This bar hangs from a packaging machine's frame and carries a pneumatic cylinder, which is set in height by sliding a clamp block along the bar.

- The frame clamp takes the top 40 mm and fits 20 mm square bar. At most 190 mm may hang below it.
- The clamp block is 52 mm high with a 20.2 mm channel. At its mid-height an M8 set bolt presses on one face of the bar, and an M8 screw with a dog point, 5.5 mm across and 2.25 mm long, on the next face.
- The block needs at least 100 mm of travel. With both screws eased half a turn it must not drop off.

The worst load is a 1 kN knock, square to the dog screw's face. It acts 69 mm above the block's middle and 82 mm to one side of the bar's axis. The bar is wiped down damp. We need 2,000 a year.

The frame fixes the section, so I start from 20 mm square stock in stainless 304, which stands damp wiping without a coating. It is sawn, faced and passivated. The corners of both ends are turned off at 45°.

The length is 40 for the frame, 52 for the block and 114 for travel: 206 mm.

A milled groove guides the dog point. It is 6 mm wide and 1.8 mm deep, shallower than the dog is long, so the tip presses on the floor. Half a turn backs the screw off 0.6 mm and leaves 1.2 mm engaged. The groove is 159.5 mm long, so its ends stop the block flush with either end of the bar.

With the block at the bottom, the knock acts 71 mm below the frame clamp. It bends the grooved section to about 60 MPa and twists it to about 50 MPa, well within 304.

CAD program (build123d, mm):

```python
"""Upright bar."""

from build123d import *

BAR = 20
BAR_R = 1
BAR_FACE_D = 20.5
UPRIGHT_L = 206
CLAMP = 52
DOG_D = 5.5
TRACK_W, TRACK_H = 6, 1.8  # the dog point runs in a groove of the upright, so that the loosened clamp cannot drop off
HEIGHT_RANGE = [0, UPRIGHT_L - CLAMP]  # the clamp can slide until it is flush with either end of the bar
TRACK_L = HEIGHT_RANGE[1] + DOG_D


def turned(profile):
    """Revolves a half section, given as (diameter, z), about z."""
    with BuildPart() as body:
        with BuildSketch(Plane.XZ):
            Polygon(*[(d / 2, z) for d, z in profile], align=None)
        revolve(axis=Axis.Z)
    return body.part


def square_bar(length):
    """Square bar along z, both ends faced and their corners turned off at 45 degrees."""
    ends = turned([(0, 0), (BAR_FACE_D, 0), (BAR_FACE_D + BAR, BAR / 2), (BAR_FACE_D + BAR, length - BAR / 2), (BAR_FACE_D, length), (0, length)])
    with BuildPart() as bar:
        with BuildSketch():
            RectangleRounded(BAR, BAR, BAR_R)
        extrude(amount=length)
        add(ends, mode=Mode.INTERSECT)
    return bar.part


blank = square_bar(UPRIGHT_L)
with BuildPart() as bar:
    add(blank)
    with BuildSketch(Plane.XZ.offset(-BAR / 2)):
        with Locations((0, UPRIGHT_L / 2)):
            SlotOverall(TRACK_L, TRACK_W, rotation=90)
    extrude(amount=TRACK_H, mode=Mode.SUBTRACT)

result = bar.part
```
